Under a robot's turning frame lies an oil-filled gear chamber that this part closes from below, while being clamped between the frame and the 390 mm carrier of the turning reducer. Take the turning axis as datum and the line to the motor as 0°: a 245 mm gear on the axis must pass through as the frame is lowered, an idler of 155 mm turns at 195 mm and a pinion of 65 mm at 300 mm. Round these three the chamber is open below over circles of 264, 172 and 96 mm. Twelve M16 bolts go through on a 295 mm circle, in fours at ±11° and ±27° about 60°, 180° and 300°, with 16 mm dowels at ±60°; the joint passes 12 kN m of twist and up to 30 kN m of tilting. The fixed base lies 10 mm below; the slider of its end stop, 224 to 286 mm from the axis, rises to 8 mm below. Yearly need: 600.

Because the main joint is clamped through this plate, its two faces must be flat and parallel, or the frame stands crooked on the reducer. It is laser cut from S235 and ground on both faces to 12 mm. Liquid gasket seals it.

The outline is a belt round three circles, of 180 mm radius on the axis, 114 at the idler and 74 at the pinion, which closes the whole chamber. On one side it runs straight from pinion to axis, and passes 111 mm from the idler's centre. The centre hole is 256 mm, so the 245 mm gear passes with 5.5 mm all round. Nearly 11 mm of land remains between that hole and the bolt holes for the seal against the carrier, and 7 mm against the frame, whose opening is wider.

Bolts and dowels pass through 17.5 mm holes. The dowels locate the frame on the carrier directly, so the plate needs no fit. Seven M6 screws hold the part that overhangs the carrier. Their heads are 6 mm high and leave 4 mm to the base, but four of them pass over the stop's slider with only 2 mm.

CAD program (CadQuery, mm):

```python
"""Gear pan. Closes the waist's gear chamber; both faces are ground, and take liquid gasket.

The origin is on the turning axis, in the face toward the carrier, with Z up. The line to the motor lies at 107.5 degrees from X.
"""

import math
import cadquery as cq

CLEAR = {3: 3.4, 4: 4.5, 5: 5.5, 6: 6.6, 8: 9, 10: 11, 12: 13.5, 16: 17.5, 24: 26}
MODULE = 2.5
PINION_TEETH, IDLER_TEETH, WHEEL_TEETH = 24, 60, 96  # at the waist


def polar(r, angle, about=(0, 0)):
    return (about[0] + r * math.cos(math.radians(angle)), about[1] + r * math.sin(math.radians(angle)))


def circle_of(pcd, count, first=0, about=(0, 0)):
    return [polar(pcd / 2, first + 360 * k / count, about) for k in range(count)]


def belt(discs):
    """The outline of a belt laid anticlockwise round discs (x, y, r); a negative r is a hollow curve."""
    lines = []
    for (x0, y0, r0), (x1, y1, r1) in zip(discs, [*discs[1:], discs[0]]):
        out = math.degrees(math.atan2(y1 - y0, x1 - x0) - math.acos((r0 - r1) / math.hypot(x1 - x0, y1 - y0)))
        lines.append((polar(r0, out, (x0, y0)), polar(r1, out, (x1, y1))))
    outline = cq.Workplane("XY").moveTo(*lines[0][0])
    for (_, b), (c, _) in zip(lines, [*lines[1:], lines[0]]):
        outline = outline.lineTo(*b).tangentArcPoint(c, relative=False)
    return outline.close()


ORIGIN = [(0, 0)]


def three_groups(pcd, first):
    """Carrier bolts stand in three groups, between the reducer's crankshafts."""
    return [polar(pcd / 2, first + 120 * k + a) for k in range(3) for a in (-27, -11, 11, 27)]


PAN_T = 12
WAIST_MOTOR_ANGLE = 107.5
IDLER_AT = polar(MODULE * (WHEEL_TEETH + IDLER_TEETH) / 2, WAIST_MOTOR_ANGLE)
WAIST_MOTOR_AT = polar(MODULE * (IDLER_TEETH + PINION_TEETH) / 2, WAIST_MOTOR_ANGLE, IDLER_AT)
WAIST_BOLTS = three_groups(295, WAIST_MOTOR_ANGLE + 60)
WAIST_DOWELS = circle_of(295, 3, WAIST_MOTOR_ANGLE - 60)[:2]
PAN_SCREWS = [polar(r, WAIST_MOTOR_ANGLE + a, at) for at, r, angles in ((IDLER_AT, 98, (-70, -40, 40, 70)), (WAIST_MOTOR_AT, 60, (-55, 0, 55))) for a in angles]
PAN_OUTLINE = [(0, 0, 180), (*IDLER_AT, 114), (*WAIST_MOTOR_AT, 74)]

result = (
    belt(PAN_OUTLINE)
    .pushPoints(ORIGIN)
    .circle(128)
    .pushPoints(WAIST_BOLTS + WAIST_DOWELS)
    .circle(CLEAR[16] / 2)
    .pushPoints(PAN_SCREWS)
    .circle(CLEAR[6] / 2)
    .extrude(PAN_T)
)
```
